Bracket that holds a guide roller out from the side frame of a rail shuttle.
- Datum: the roller's axis, x outward, y toward the shuttle's end, z 0 at the bracket's underside; mm.
- Roller: 55 diameter, 20 wide, from z -21.5 to -1.5, on an upright pin with an 8 mm stud and a nut on top.
- Frame: its outer face is at x -37 and ends at y -6. Two M5 screws come through it from inside, at y -28 and -16, z 4.
- A cover panel fills the space inward of x -29 from y -4 onward.
- Load: 500 N on the roller, straight toward the frame.
- Left and right corners are mirror images, and one stocked spare should fit all four.
- Dry indoor air. 1,200 a year.

One spare for mirrored corners suggests a flat plate that can be turned over. Its screw holes must then lie at mid-thickness, which makes it 8 mm thick with the threads at z 4.

The load acts 15.5 mm below the plate's middle and 22 mm to the side of its root. The root is 24 mm wide. Less the threaded holes, bending gives about 32 MPa one way and 17 MPa the other, some 52 MPa with the direct push. C45 carries that easily, and it gives the M5 screws a strong thread, 12 mm deep, in a thin edge.

I laser-cut the outline, drill and tap it, and zinc plate it against rust. Near the frame the plate stays behind y -10, clear of the cover panel. It then steps forward to a 16 mm radius round the pin's 8.1 mm hole, which gives the nut a full seat.

The part in CadQuery (millimetres):

```python
"""Roller arm."""

import cadquery as cq

ROLLER_X = 343
ROLLER_ARM_T = 8
ROLLER_ARM_R = 16
ROLLER_ARM_SCREWS = (-28, -16)
PLATE = 10
FRAME_X = 296
FRAME_OUT = FRAME_X + PLATE
ROLLER_ROOT = FRAME_OUT - ROLLER_X


def tapped(size, pitch, at, depth):
    """A blind tapped hole along +x, with its mouth at a point."""
    r, core = size / 2, (size - pitch) / 2
    drill_depth = depth + 2 * pitch
    return (
        cq.Workplane("XY", origin=at)
        .polyline([(0, 0), (0, r), (depth, r), (depth, core), (drill_depth, core), (drill_depth + 0.6 * core, 0)])
        .close()
        .revolve(360, (0, 0, 0), (1, 0, 0))
    )


r = ROLLER_ARM_R
part = (
    cq.Workplane("XY")
    .moveTo(r, 0)
    .threePointArc((0, r), (-r, 0))
    .lineTo(-r, -10)
    .lineTo(ROLLER_ROOT, -10)
    .lineTo(ROLLER_ROOT, -34)
    .lineTo(2, -34)
    .lineTo(r, -8)
    .close()
    .extrude(ROLLER_ARM_T)
)
for (x, y), radius in (((-r, -10), 4), ((2, -34), 6), ((r, -8), 20)):
    part = part.edges("|Z").edges(cq.selectors.NearestToPointSelector((x, y, ROLLER_ARM_T / 2))).fillet(radius)

part = part.cut(cq.Workplane("XY").circle(8.1 / 2).extrude(ROLLER_ARM_T))
for y in ROLLER_ARM_SCREWS:
    part = part.cut(tapped(5, 0.8, (ROLLER_ROOT, y, ROLLER_ARM_T / 2), 12))

result = part
```
